Beside each drive wheel of an indoor service robot, a part must close off the wheel and carry a light outer cover of under 0.5 kg; taking it off must let the wheel out sideways. Take the wheel's axle as datum, with heights from it. The floor plate's edge is 15 mm high, from −73 to −58 mm, and has two M6 threads at ±146 mm fore and aft, −65.5 mm high. The wheel is 270 mm across; its outer face runs 5 mm inboard of that edge and moves 13 mm up and down. The cover hangs on three M4 screws, at (0, +100) and (±86.6, −50) mm, and its feet must seat within 5 mm outboard of the edge; the screws reach 5.5 mm past the feet. Expect light knocks and floor dust. 400 are needed a year.

Everything this part joins lies in two planes less than 5 mm apart, so a flat plate does the job. I cut it by laser from 4 mm S235 and powder coat it. Laid on the floor plate's edge, it keeps the full 5 mm from the wheel. Only the tips of the cover's screws come nearer: they stand 5.5 − 4 = 1.5 mm out behind the plate, and leave 3.5 mm.

The foot is 306 mm wide, to reach both M6 screws, which pass through 6.6 mm holes. From there the sides slope in to a rounded top, wide enough round the single upper cover screw. The three M4 holes are tapped straight into the plate: 4 mm at 0.7 mm pitch is over five threads, enough for a light cover, and no loose nuts are left behind the plate.

A window of 120 × 95 mm with 30 mm corners takes out metal between the holes. The cover hides the two M6 screws and comes off first, then the base's shells, whose rims overlap the screws' heads. The screws then release the guard, and the wheel's way out is free.

CAD program (FreeCAD, mm):

```python
"""Wheel guard. Screwed to the floor plate's edge; with it off, the wheel comes out sideways.

Heights (z) are from the floor, with the wheel's axle at 135; x = 0 is the middle of the plate's thickness.
"""

import math
import FreeCAD as App
import Part
from FreeCAD import Vector

WHEEL_D = 270
AXLE_Z = WHEEL_D / 2
CLEAR = {2: 2.4, 2.5: 2.9, 3: 3.4, 4: 4.5, 5: 5.5, 6: 6.6, 8: 9, 10: 11}
COVER_SCREW_R = 100
FLOOR_LOW = 62
FLOOR_Z = 77
GUARD_T = 4
GUARD_SCREWS = [(y, (FLOOR_LOW + FLOOR_Z) / 2) for y in (-146, 146)]
COVER_SCREWS = [(COVER_SCREW_R * math.sin(math.radians(a)), COVER_SCREW_R * math.cos(math.radians(a))) for a in (0, 120, 240)]


def both(size):
    return (-size, size)


def drill(points, d):
    return [Part.makeCylinder(d / 2, 2 * GUARD_T, Vector(-GUARD_T, y, z), Vector(1, 0, 0)) for y, z in points]


def outline(corners):
    """A flat face through corners (u, v) or (u, v, radius)."""
    points, stops, edges = [Vector(0, c[0], c[1]) for c in corners], [], []
    for k, (corner, p) in enumerate(zip(corners, points)):
        a = (points[k - 1] - p).normalize()
        b = (points[(k + 1) % len(points)] - p).normalize()
        r, half = corner[2] if len(corner) > 2 else 0, a.getAngle(b) / 2
        if r:
            reach = r / math.tan(half)
            middle = p + (a + b).normalize() * (r / math.sin(half) - r)
            stops.append((p + a * reach, middle, p + b * reach))
        else:
            stops.append((p, p, p))
    for before, (first, middle, last) in zip(stops[-1:] + stops, stops):
        if (first - before[2]).Length > 1e-6:
            edges.append(Part.makeLine(before[2], first))
        if first is not last:
            edges.append(Part.Arc(first, middle, last).toShape())
    return Part.Face(Part.Wire(edges))


def mirrored(half):
    """The corners of a whole outline, from those on its +u side."""
    return [*half, *((-c[0], *c[1:]) for c in reversed(half) if c[0])]


def oblong(us, vs, r=0):
    return outline([(us[0], vs[0], r), (us[1], vs[0], r), (us[1], vs[1], r), (us[0], vs[1], r)])


def plate(face, a, b):
    """Extrudes a face between two levels along x."""
    return face.translated(Vector(a, 0, 0)).extrude(Vector(b - a, 0, 0))


def shifted(points, by):
    return [(u + by[0], v + by[1]) for u, v in points]


piece = plate(outline(mirrored([(153, FLOOR_LOW, 6), (153, FLOOR_Z + 5, 20), (144, 130, 20), (60, 255, 40)])), -GUARD_T / 2, GUARD_T / 2)
piece = piece.cut(plate(oblong(both(60), (105, 200), 30), -GUARD_T, GUARD_T))
piece = piece.cut(drill(shifted(COVER_SCREWS, (0, AXLE_Z)), 4))
piece = piece.cut(drill(GUARD_SCREWS, CLEAR[6]))

result = piece
Part.show(result)
```
